Operators fill and shut off the breaker's gas at a brass manifold on the front of the frame. Design the upright that carries it.

It stands between a rail, whose top is 1,330 mm above ground, and a beam, whose underside is at 1,970 mm. Both have their front faces in one plane, which is the datum for depth.

The manifold is 230 mm high and 50 mm deep, and fills the depth from 5 to 55 mm behind that plane. Its right side bears on the upright, 180 mm left of the frame's middle. Two M8 screws come through it from the left, at heights of 1,614 and 1,814 mm, 42 mm behind the datum. They reach 10 mm beyond the manifold.

With its valves the manifold weighs about 7 kg, and people push and pull on the handles. Everything is outdoors. Quantity: 300 a year.

The manifold needs a flat side face at least 55 mm deep, fixed at top and bottom. A channel standing on end offers one: 140 x 60 x 7 mm S235, sawn to 640 mm and welded between rail and beam. The web faces forward in the frame's front plane, and the flanges point back.

The left flange is the manifold's seat. Being 60 mm deep, it backs the whole 50 mm block with 5 mm to spare at each edge.

The M8 threads are cut straight into this flange. Its 7 mm gives 7 / 1.25 = 5.6 turns, enough for a light block, and nobody has to hold a nut inside the channel. The screws' last 3 mm stand free behind it.

The post is galvanised with the frame, and the two threads are plugged in the bath so that zinc doesn't fill them.

CAD program (build123d, mm):

```python
"""Valve post. Its x runs up from the middle between rail and beam."""

from build123d import *

Z = Vector(0, 0, 1)
STANDING = (Align.CENTER, Align.CENTER, Align.MIN)
FRAME_Y = 1150
FRAME_TOP = 2090
LEG_GAUGE = 60
POST = 100
POST_Y = FRAME_Y - LEG_GAUGE
FACE_Y = POST_Y + POST / 2
BEAM = (120, 55, 7)
RAIL = (80, 45, 6)
BEARER = (140, 60, 7)
BEAM_LOW = FRAME_TOP - BEAM[0]
RAIL_Z = 1290
RAIL_TOP = RAIL_Z + RAIL[0] / 2
MANIFOLD_SCREWS = [(-1098, 1614), (-1098, 1814)]


def boss(diameter, places, way, length, mode=Mode.ADD):
    with Locations(*[Plane(place, z_dir=way).location for place in places]):
        Cylinder(diameter / 2, length, align=STANDING, mode=mode)


def drill(diameter, places, way, depth):
    boss(diameter, places, way, depth, Mode.SUBTRACT)


def block(xs, ys, zs, mode=Mode.ADD):
    with Locations(tuple(sum(span) / 2 for span in (xs, ys, zs))):
        Box(*[abs(span[1] - span[0]) for span in (xs, ys, zs)], mode=mode)


def about(size, middle=0):
    return middle - size / 2, middle + size / 2


def channel(size, length):
    """Along x, its web upright on y = 0 and its flanges toward +y."""
    web, flange, wall = size
    block(about(length), (0, flange), about(web))
    block(about(length), (wall, flange), about(web - 2 * wall), Mode.SUBTRACT)


with BuildPart() as post:
    channel(BEARER, BEAM_LOW - RAIL_TOP)
    drill(8, [(z - (BEAM_LOW + RAIL_TOP) / 2, y + FACE_Y, BEARER[0] / 2) for y, z in MANIFOLD_SCREWS], -Z, BEARER[2])

result = post.part
```
